Contact strip leaves a tension roller and must be led by one edge to a mould. The rail that does this is fixed to the inner face of a side plate. Datum: the roller's axis along the strip, the plate's inner face and the plate's top.

- Strip: plated copper alloy, 0.1 to 0.5 mm thick, up to 1 kg. It runs 3 mm below the plate's top, its edge 13 mm from the plate's face.
- Roller gear: 46 mm across, its axis 23 mm below the plate's top.
- The plate ends at 81 mm; the mould's own guide begins at 143 mm.
- Plate holes, 5.5 mm below its top: for M4 screws at 30 and 72 mm; for 3 mm dowels, a round hole at 24.5 and a slot at 77.5 mm.
- The strip must thread itself in from the roller, and its edge must not wear the rail.
- 20 a year.

Sliding strip edges cut soft steel, so I choose 42CrMo4. The groove is induction hardened and its root ground; then the rail is hard-chromed.

The bar is 16 x 11 mm and 121 mm long. It starts 21 mm from the roller's axis, which leaves 1.2 mm to the gear, and ends 1 mm before the mould's guide. The last 61 mm overhang the plate. There 10 N gives 10 x 61 / (16 x 11² / 6) = 2 MPa.

A disc cutter makes the groove, 1 mm high and 3 mm deep, twice the height of the thickest strip. Over the first 10 mm it flares by 3 mm down, 1 mm up and 1.5 mm sideways, so that a drooping end finds its way in.

Two dowels set the height, and two M4 screws only clamp. Their blind holes stop short of the groove. The exit tip's corners are chamfered by 1 mm.

CAD program (build123d, mm):

```python
"""Front exit rail.

The roller's axis lies at x = 25, the plate's inner face at y = 0 and the plate's top at z = 11; z = 0 is the rail's underside.
"""

from dataclasses import dataclass
from build123d import *

DOWN = (0, 0, -1)
FRONT, REAR = SIDES = (-1, 1)
FOOT = (Align.CENTER, Align.CENTER, Align.MIN)
PITCH = {3: 0.5, 4: 0.7, 5: 0.8, 6: 1, 8: 1.25, 10: 1.5, 12: 1.75, 16: 2}
LEAD_IN = 0.5
PLATE_X = (-108, 106)
RAIL_W, RAIL_H, RAIL_CORNER, GROOVE_Z, GROOVE_H, GROOVE_DEPTH = 16, 11, 1, 8, 1, 3
FLARE_L, FLARE_DOWN, FLARE_UP, FLARE_ASIDE = 10, 3, 1, 1.5
ENTRY_X, EXIT_X, ENTRY_SCREW_X, EXIT_SCREW_X = (PLATE_X[0], 4), (46, 167), (-99, -3), (55, 97)
ENTRY_DOWEL_X, EXIT_DOWEL_X, RAIL_DOWEL, RAIL_DOWEL_PROUD = (-81, -10), (49.5, 102.5), (3, 8), 3  # they set the pass line
SENSOR_SCREW_X = (-89, -73)
REST_SCREW_X = -92


@dataclass(frozen=True)
class Holes:
    """Like holes, from their mouths along way; seat is a counterbore's diameter and depth."""
    kind: str
    d: float
    spots: list
    way: tuple
    depth: float
    through: bool = True
    seat: tuple = None
    pitch: float = 0

    @property
    def core_depth(self):
        return self.depth + 3 * self.pitch


def tapped(m, spots, way, depth, through=False, pitch=None):
    return Holes("tapped", m, spots, way, depth, through, pitch=pitch or PITCH[m])


def reamed(d, spots, way, depth, through=True):
    return Holes("reamed", d, spots, way, depth, through)


def drill(*groups):
    """Cuts holes into the part that is being built."""
    for h in groups:
        with Locations(*[Plane(spot, z_dir=h.way) for spot in h.spots]):
            Cylinder(h.d / 2, h.depth, align=FOOT, mode=Mode.SUBTRACT)
            if h.seat:
                Cylinder(h.seat[0] / 2, h.seat[1], align=FOOT, mode=Mode.SUBTRACT)
            if h.kind == "tapped" and not h.through:
                Cylinder(round(h.d - h.pitch, 1) / 2, h.core_depth, align=FOOT, mode=Mode.SUBTRACT)
            if h.kind == "reamed" and h.d >= 8:
                Cone(h.d / 2 + LEAD_IN, h.d / 2, LEAD_IN, align=FOOT, mode=Mode.SUBTRACT)
                if h.through:
                    with Locations((0, 0, h.depth - LEAD_IN)):
                        Cone(h.d / 2, h.d / 2 + LEAD_IN, LEAD_IN, align=FOOT, mode=Mode.SUBTRACT)


def slab(x, y, z, mode=Mode.ADD):
    """A box between pairs of coordinates, in the part that is being built."""
    with Locations((min(x), min(y), min(z))):
        Box(abs(x[1] - x[0]), abs(y[1] - y[0]), abs(z[1] - z[0]), align=Align.MIN, mode=mode)


RAIL_TAP_Y = 7


def rail_holes(s, entry):
    holes = [tapped(4, [(x, 0, RAIL_H / 2) for x in (ENTRY_SCREW_X if entry else EXIT_SCREW_X)], (0, -s, 0), 8),
             reamed(RAIL_DOWEL[0], [(x, 0, RAIL_H / 2) for x in (ENTRY_DOWEL_X if entry else EXIT_DOWEL_X)], (0, -s, 0), RAIL_DOWEL[1] - RAIL_DOWEL_PROUD + 1, through=False)]
    if entry:
        holes.append(tapped(3, [(x, -s * RAIL_TAP_Y, RAIL_H) for x in (SENSOR_SCREW_X if s == FRONT else [REST_SCREW_X])], DOWN, 6.5))
    return holes


s = FRONT
entry = False

x, inner, root = ENTRY_X if entry else EXIT_X, -s * RAIL_W, s * (GROOVE_DEPTH - RAIL_W)
with BuildPart() as bar:
    slab(x, (0, inner), (0, RAIL_H))
    if not entry:
        chamfer(bar.edges().filter_by(Axis.Z).group_by(Axis.X)[-1], RAIL_CORNER)
    slab(x, (root, inner), (GROOVE_Z, GROOVE_Z + GROOVE_H), Mode.SUBTRACT)
    for at, down, up, aside in ((x[0], FLARE_DOWN, FLARE_UP, FLARE_ASIDE), (x[0] + FLARE_L, 0, 0, 0)):
        with BuildSketch(Plane.YZ.offset(at)):
            with Locations((min(inner, root + s * aside), GROOVE_Z - down)):
                Rectangle(GROOVE_DEPTH + aside, GROOVE_H + down + up, align=Align.MIN)
    loft(ruled=True, mode=Mode.SUBTRACT)
    drill(*rail_holes(s, entry))

result = bar.part
```
